A telescopic stay holds up a machine's hood, which is only 1.5 mm sheet. It needs a firm anchor in the corner where the hood's side meets the front grille. Measure back from the grille's inner face, inward from the side's inner face, and up from the floor.

- The stay turns on a shoulder screw, 20.5 mm back and 625 mm up. Its M8 thread is 13 mm long, and the shoulder seats 15 mm inward.
- The stay's eye starts 16.25 mm inward.
- On the grille's front, a hinge lug is welded from 505 to 548 mm up, 4.5 to 10.5 mm inward.
- The stay pushes or pulls with up to 2 kN.
- It must not show from outside. Rain and washing.
- 200 a year.

Thin sheet can't hold the screw or take 2 kN at one point, so the anchor has to spread the load and lead it to the hinge.

I use 15 mm plate in S235, which sets the shoulder at the right distance and holds the full 13 mm of thread. The pad is 40 mm wide and 130 mm high, with one face on the hood's side and one edge against the grille. Welded to both, it loads each sheet along its plane: 2 kN over 130 x 1.5 mm is about 10 MPa.

It reaches from 520 to 650 mm up. The lower end overlaps the hinge lug by 28 mm on the other side of the grille, so force passes straight through the sheet into the lug and doesn't bend it. The threaded hole is 25 mm from the top. The outline is laser-cut, and the hole is drilled and tapped.

The model, in CadQuery:

```python
"""Stay pad. x runs back, with the grille's inner face at -1205.5; y runs up from the floor, and z inward from the side's inner face."""

import cadquery as cq

HOOD_X = (-1207, -436)
HOOD_T = 1.5
STAY_TOP = (-1185, 625)
STAY_PAD = (40, 130, 15)


def make_stay_pad():  # in the corner of the hood's side and the grille, from the hinge's lug up
    (wide, high, thick), front = STAY_PAD, HOOD_X[0] + HOOD_T
    return (
        cq.Workplane("XY", origin=(front, STAY_TOP[1] + 25 - high, 0))
        .box(wide, high, thick, centered=False)
        .edges("|Z")
        .fillet(3)
        .faces(">Z")
        .workplane(origin=(*STAY_TOP, 0))
        .hole(8)
    )


result = make_stay_pad()
```
